We need the front, top and back of the cover for a screwdriving head. Two flat side panels, inner faces at x = ±44.5, are joined to it for good, and the whole lifts off upward for service.

Datum: middle of the lower front edge of the head's main plate; y back, z up.
- Inside: moving parts reach forward to y = -60; pulleys reach up to z = 335; the motor's plate reaches back to y = 92.
- In front, the driver's rear face is at y = -73. The plate that carries it comes out forward, 57 mm wide, and rises to z = 11. From y = -68 forward it is 80 mm wide.
- A spring at x = -35 should be visible from the front.
- Behind, the beam and its fittings reach z = 216. A bracket stands at y = 111.
- Cables and tubes enter from behind, between x = -39 and -14, z = 236 and 295.

It sees knocks and quick sideways starts, nothing more. 300 a year; its colour is to match the machine.

Front, top and back form one continuous run, so I make them from a single strip, 89 mm wide, of 1.5 mm DC01. It is cut by laser, bent twice, welded between the side panels and powder coated. A moulded hood would need a large tool for 300 a year.

The front stands at y = -64, which leaves 2.5 mm inside, 9 mm to the driver and 4 mm to the wide part of its plate. The top is at z = 340, about 3.5 mm above the pulleys. The back, at y = 109, clears the bracket by 2 mm and ends at z = 232, above the beam's fittings.

The front is open from below over 73.5 mm, which passes the driver's plate; the opening goes up to z = 72. A slot 7 mm wide over the spring runs on to z = 95.

The back has a notch 28 mm wide, open at its lower edge. The cover can thus be lifted off without unplugging a cable, once the tubes are pulled out of the vacuum filter on its side. The top is closed: no cable or tube needs a way through it, and an 18 mm hole near its front would let a finger in about 28 mm from a turning pulley.

The model, in build123d:

```python
"""Head cover. Front, top and back in one strip, welded between the two sides."""

from build123d import *

SHEET = 1.5
HEAD_W = 92
HEAD_FRONT, HEAD_REAR, HEAD_BOTTOM, HEAD_TOP, HOOD_Z = -64, 109, -2, 340, 232
HEAD_NOTCH, HEAD_SLOT_TOP, HEAD_SLOT_W = (35, 72), 95, 7
ROD_X = -35


def rect(x0, x1, y0, y1, mode=Mode.ADD):
    with Locations(((x0 + x1) / 2, (y0 + y1) / 2)):
        Rectangle(abs(x1 - x0), abs(y1 - y0), mode=mode)


def window(plane, at, size, radius, depth):
    with BuildSketch(plane) as outline:
        with Locations(at):
            RectangleRounded(*size, radius)
    extrude(outline.sketch, amount=-depth, mode=Mode.SUBTRACT)


def near(corners, *points):
    return [corners.sort_by_distance((*p, 0))[0] for p in points]


with BuildPart() as cover:
    with BuildSketch(Plane.YZ) as strip:
        rect(HEAD_FRONT, HEAD_FRONT + SHEET, HEAD_BOTTOM, HEAD_TOP)
        rect(HEAD_FRONT, HEAD_REAR, HEAD_TOP - SHEET, HEAD_TOP)
        rect(HEAD_REAR - SHEET, HEAD_REAR, HOOD_Z, HEAD_TOP)
        fillet(near(strip.vertices(), (HEAD_FRONT, HEAD_TOP), (HEAD_REAR, HEAD_TOP)), 2 * SHEET)
        fillet(near(strip.vertices(), (HEAD_FRONT + SHEET, HEAD_TOP - SHEET), (HEAD_REAR - SHEET, HEAD_TOP - SHEET)), SHEET)
    extrude(amount=HEAD_W / 2 - SHEET, both=True)
    with BuildSketch(Plane.XZ.offset(-HEAD_FRONT)):  # way for the driver plate, and the slot over the float spring
        rect(ROD_X, HEAD_NOTCH[0], HEAD_BOTTOM, HEAD_NOTCH[1])
        with Locations((ROD_X, HEAD_BOTTOM)):
            SlotOverall(2 * (HEAD_SLOT_TOP - HEAD_BOTTOM), HEAD_SLOT_W, rotation=90)
    extrude(amount=-SHEET, mode=Mode.SUBTRACT)
    window(Plane.XZ.offset(SHEET - HEAD_REAR), (-26, HOOD_Z), (28, 140), 6, SHEET)  # way for cables and tubes

result = cover.part
```
